We need the cylindrical body of a horizontal air receiver: 10 bar in service, 15 bar in the water test, -10 to 100 °C, wet inside. Design to ASME VIII with 0.5 mm for corrosion. The seams won't be radiographed.

Take the middle of the body, on its axis, as datum. A domed head closes each end, 396 mm outside, and must come flush with the body. The girth seams are centred 360 mm either side of the datum, and each needs an open groove 9 mm wide, centred on the seam. Each head has a lip that reaches 11 mm into the bore and will be formed to suit it. At the datum, on the bottom line, a drain fitting enters with a pilot 24 mm across, which needs 1 mm of play on the diameter. Supports 255 mm either side carry 690 N each and cover 42° either way from the bottom.

We make 1,500 a year.

Pressure sets the wall. I take P355 pressure vessel steel, where the code allows 140 MPa, and a factor of 0.7 for a lengthwise seam welded from both sides without radiography. At a corroded inside radius of 195.5 mm the shell needs 195.5 / (98 - 0.6) = 2.01 mm, and 2.51 mm with corrosion. For compressed air the code also sets a least wall of 2.5 mm plus corrosion, so I use 3 mm, which makes the bore 390 mm.

Half of each 9 mm groove lies on the shell's side of the seam centre, so the length is 720 - 9 = 711 mm. The ends are plain and square, because the heads bring their own centring and backing.

The blank is a laser-cut rectangle, rolled and closed by one butt weld. The drain hole, 25 mm for the 24 mm pilot, is cut in the flat. I put the seam at the side, clear of the drain and the supports, and have it dressed flush inside where the lips enter.

The model, in build123d:

```python
"""Shell."""

from build123d import *

TANK_D = 396
SEAM_PITCH = 720
WALL = 3
OUTER_R = TANK_D / 2
INNER_R = OUTER_R - WALL
GROOVE = 9  # width of the open groove at each girth seam; half of it lies on the shell's side of the seam centre
SHELL_LENGTH = SEAM_PITCH - GROOVE
DRAIN_HOLE = 25

# Rolled along X; its lengthwise butt weld lies on the far side, dressed flush where the lips go in
with BuildPart() as shell:
    with BuildSketch(Plane.YZ):
        Circle(OUTER_R)
        Circle(INNER_R, mode=Mode.SUBTRACT)
    extrude(amount=SHELL_LENGTH / 2, both=True)
    with BuildSketch():
        Circle(DRAIN_HOLE / 2)
    extrude(amount=-OUTER_R, mode=Mode.SUBTRACT)

result = shell.part
```
